A housing is needed that holds a mower's wheel gear motor and its axle in the tub's side wall, 20,000 a year. Measured outward from the gearbox face, the gearbox (42 mm across, pilot 25 × 2.5 mm, four M4 on a 32 mm circle) bolts on at 0, a ball bearing of 32 mm outside diameter sits from 6 to 13, an axle screw must be reached with a key from the side at 17.5, and a bearing cap enters with a 38 mm spigot down to 22.5; the wall's outer face is at 24.3 with a 47.6 mm hole, through which the assembled drive goes in from outside, and cap and wall share four M4 bolts at 26 × 58 mm with a 0.85 mm seal on each side of the flange. The inner bearing loads it with 183 N, the motor with 6.4 N m, in damp surroundings.

The drive enters through a 47.6 mm hole, so the body is a barrel of at most 47 mm behind a 56 × 72 mm flange, 3 mm thick. Glass-filled polyamide, injection moulded, gives the stiffness for the bearing without a metal casting.

A solid wall from the barrel to the 32 mm bearing would be thick and sink. Instead the barrel's wall is about 2.7 mm, and four ribs run inward to carry both seats. One rib stands in line with the wheel's load: 183 N on 2.4 × 7 mm is 11 MPa.

The seats for bearing and cap, 32.01 and 38.08 mm, are bored in line after moulding, since their alignment decides how true the axle runs. The 3 mm floor has a 25.1 mm pilot hole and four 4.5 mm screw holes for the gearbox. A 6.2 mm hole drilled in the barrel at 17.5 mm lets the key in.

The model, in CadQuery:

```python
"""Motor mount."""

import math
import cadquery as cq

WALL = 3
GASKET_FITTED = 0.85
M4_CLEAR = 4.5
CORE_DRAFT = 0.6  # of bosses, ribs and pins
MOTOR_FACE_X = 129
GEARBOX_BOSS = 25
GEARBOX_PCD = 32
PAD_X = 153.3
FLANGE_H, FLANGE_W, FLANGE_CORNER, FLANGE_BOLTS = 56, 72, 8, (26, 58)
MOUNT_D = 47
MOUNT_END_X = PAD_X + GASKET_FITTED + WALL
BEARING_D = 32
BACK_BEARING_X = 135
BACK_BEARING_W = 7
SPIGOT_X, SPIGOT_D = 151.5, 38  # centres the bearing cap in the motor mount
SET_SCREW_X = 146.5
KEY_HOLE_D = 6.2
WHEEL_PHASE = -19
tan = lambda degrees: math.tan(math.radians(degrees))


def turned(*outline):
    """A solid of revolution about z from (diameter, z) corners."""
    return cq.Workplane("XZ").polyline([(d / 2, z) for d, z in outline]).close().revolve(360, (0, 0), (0, 1))


def rib(start, end, root, tip, thick):
    """A drafted web along x, between two heights."""
    top = thick / 2 - abs(tip - root) * tan(CORE_DRAFT)
    corners = [(-thick / 2, root), (thick / 2, root), (top, tip), (-top, tip)]
    return cq.Workplane("YZ", origin=(start, 0, 0)).polyline(corners).close().extrude(end - start)


def moulded_motor_mount():
    length, bearing, spigot = (x - MOTOR_FACE_X for x in (MOUNT_END_X, BACK_BEARING_X, SPIGOT_X - 0.5))
    flange = (
        cq.Workplane("XY", origin=(0, 0, length - WALL))
        .rect(FLANGE_H, FLANGE_W)
        .extrude(WALL)
        .edges("|Z")
        .fillet(FLANGE_CORNER)
        .faces(">Z")
        .workplane()
        .rarray(*FLANGE_BOLTS, 2, 2)
        .hole(M4_CLEAR)
    )
    core_d = MOUNT_D - 6
    core_top = length + 1
    core = turned((0, -1), (GEARBOX_BOSS + 0.1, -1), (GEARBOX_BOSS + 0.1, WALL), (core_d, WALL),
                  (core_d + 2 * (core_top - WALL) * tan(CORE_DRAFT), core_top), (0, core_top))
    mount = turned((0, 0), (MOUNT_D - 0.5, 0), (MOUNT_D, length - 1), (0, length - 1)).union(flange).cut(core)

    lands = turned((28.4, WALL - 1), (43, WALL - 1), (43, length), (SPIGOT_D + 1, length), (SPIGOT_D - 0.4, length - 0.8), (SPIGOT_D - 0.6, spigot), (BEARING_D + 1.4, spigot),
                   (BEARING_D - 0.4, bearing + BACK_BEARING_W + 1), (BEARING_D - 0.6, bearing), (29, bearing))  # ribs that seat the back bearing and centre the cap
    land = rib(13, 23, WALL - 1, length, 2.6).intersect(lands)
    for k in range(4):
        mount = mount.union(land.rotate((0, 0, 0), (0, 0, 1), k * 90))

    screws = (
        cq.Workplane("XY", origin=(0, 0, -1))
        .polarArray(GEARBOX_PCD / 2, 45, 360, 4)
        .circle(M4_CLEAR / 2)
        .extrude(WALL + 1.5)
    )
    return mount.cut(screws)


def mount_seats():
    """Diameter and floor of the back bearing's seat, and of the cap's."""
    return [(BEARING_D + 0.01, BACK_BEARING_X), (SPIGOT_D + 0.08, SPIGOT_X - 0.5)]


def mount_key_hole():
    """Where a key reaches the axle's set screw."""
    return (
        cq.Workplane("YZ", origin=(MOUNT_D / 2 - 5, 0, SET_SCREW_X - MOTOR_FACE_X))
        .circle(KEY_HOLE_D / 2)
        .extrude(6)
        .rotate((0, 0, 0), (0, 0, 1), WHEEL_PHASE)
    )


mount = moulded_motor_mount()
for d, x in mount_seats():  # bored in line
    mount = mount.cut(cq.Workplane("XY", origin=(0, 0, x - MOTOR_FACE_X)).circle(d / 2).extrude(MOUNT_END_X - x))
mount = mount.cut(mount_key_hole())

result = mount
```
